A drone's cargo hangs from a round yoke, 62 mm across. Ground crews take the yoke off by hand, often with gloves on, and this is the piece they turn.

Datum is the yoke's flat underside. A fixed M6 x 1 bolt comes down through it and ends 32 mm below. The bolt has a cross hole, centred at 26.5 mm, for a 1.6 mm wire clip that must stop the piece from unscrewing. A rubber ring, 6 mm bore and 1.5 mm thick, goes between yoke and piece to brake it.

It clamps the yoke upward and carries the cargo at 2 g: 160 N. Stay within the yoke's diameter. The cargo box's handle is 64 mm below the datum and swings. Outdoor use, 1,000 a year.

Gloved fingers need a rim they can get behind, away from the yoke. So the knob is a 16 mm stem with a 32 mm rim at its lower end, which leaves 19 mm between rim and yoke. It is turned from 6061-T6, and six flutes milled 2 mm into the rim give grip.

Its height of 25 mm comes from the clip: the wire's top is 25.7 mm below the yoke, so the knob can back off by less than a millimetre.

Only the lower 12 mm is threaded, and the rest is bored 6.4 mm. That takes 19 turns to fit, where a thread up to the ring's seat would take about 31. At 160 N the thread is barely loaded.

The stem's end has a seat of 9.6 mm, 1.2 mm deep. It squeezes the 1.5 mm rubber ring by a fifth, while metal still meets metal.

The part in FreeCAD (millimetres):

```python
"""Yoke knob. z runs up from the rim's lower face; the yoke's underside, the datum, is at z = 25."""

import math

import FreeCAD as App
import Part
from FreeCAD import Vector

M6_HOLE = 6.4
RING_SEAT_D, RING_SEAT_H = 9.6, 1.2  # a 1.5 mm O-ring, squeezed by 20 %, brakes the knob
KNOB_D, KNOB_T, KNOB_STEM, KNOB_H, KNOB_THREAD, FLUTES, FLUTE_D, FLUTE_R = 32, 6, 16, 25, 12, 6, 10, 19


def turned(points, radius):
    """A round piece from its half section in (radius, z), closed by a hollow quarter arc from the last point up to the first."""
    outline = [Vector(r, 0, z) for r, z in points]
    centre = Vector(outline[-1].x, 0, outline[0].z)
    middle = centre - Vector(1, 0, 1) * (radius / math.sqrt(2))
    arc = Part.Arc(outline[-1], middle, outline[0]).toShape()
    profile = Part.Wire(Part.makePolygon(outline).Edges + [arc])
    return Part.Face(profile).revolve(Vector(0, 0, 0), Vector(0, 0, 1), 360)


knob = turned([(KNOB_STEM / 2, KNOB_T + 2), (KNOB_STEM / 2, KNOB_H - 0.5), (KNOB_STEM / 2 - 0.5, KNOB_H), (0, KNOB_H),
               (0, 0), (KNOB_D / 2 - 1, 0), (KNOB_D / 2, 1), (KNOB_D / 2, KNOB_T - 1), (KNOB_D / 2 - 1, KNOB_T),
               (KNOB_STEM / 2 + 2, KNOB_T)], 2)

holes = []
for i in range(FLUTES):
    angle = 2 * math.pi * i / FLUTES
    holes.append(Part.makeCylinder(FLUTE_D / 2, KNOB_T + 2, Vector(FLUTE_R * math.cos(angle), FLUTE_R * math.sin(angle), -1)))
knob = knob.cut(holes)

for radius, bottom in [(RING_SEAT_D / 2, KNOB_H - RING_SEAT_H), (M6_HOLE / 2, KNOB_THREAD), (3, -1)]:
    knob = knob.cut(Part.makeCylinder(radius, KNOB_H + 1 - bottom, Vector(0, 0, bottom)))

result = knob
Part.show(result)
```
